Inside a resist filter, unfiltered liquid has to travel from the top end cap to the bottom one, straight through the space where filtrate collects. Your piece keeps the two apart.

The HDPE caps' inner faces start 88.5 mm apart and may move closer as the joints are made. Each has a central stub, 5.9 mm across and 2 mm long with a 4.2 mm hole, which must enter your piece. The joint at each end has to be permanent and tight. A core surrounds it, 14.1 mm in bore at its narrowest, and filtrate rises in the gap at up to 2.5 mL/s.

The inside can be 0.34 MPa above the outside when the filter is clogged. PGMEA, ethyl lactate and cyclohexanone wet both faces. We need 3,000 a year.

A plain tube does this. HDPE fuses to the caps, so each end is pressed into a cap's molten face and needs no seal or glue.

The bore is 6 mm, to slide over the stubs. With a 1 mm wall the hoop stress is 0.34 × 3 / 1 = 1.0 MPa. The 8 mm outside leaves π/4 × (14.1² − 8²) = 106 mm² for the filtrate, far more than the stub's 14 mm² hole, so the gap does not throttle the flow.

It is sawn from extruded tube. A moulded piece would need draft along 88.5 mm of narrow bore, and a tool, for no gain. The ends are cut square at 88.5 mm, so that they meet both caps all round.

CAD program (FreeCAD, mm):

```python
"""Dip tube."""

import FreeCAD as App
import Part
from FreeCAD import Vector

COVER_Z = 95.5
MELT = 0.6  # weld stock on the top cap's back, not on this tube
SEAM_Z = 14.5
TONGUE_H = 1.5
KERB_H = 2
ELEMENT_Z = 13.4
DIP_D, DIP_BORE = 8, 6  # takes the feed down to the bottom cap
CAP_T = 2
ELEMENT_TOP = COVER_Z + SEAM_Z - MELT - TONGUE_H - KERB_H
PACK_Z = ELEMENT_Z + CAP_T
PACK_L = ELEMENT_TOP - CAP_T - PACK_Z
outside = DIP_D
bore = DIP_BORE
length = PACK_L

piece = Part.makeCylinder(outside / 2, length)
piece = piece.cut(Part.makeCylinder(bore / 2, length + 2, Vector(0, 0, -1)))

result = piece
Part.show(result)
```
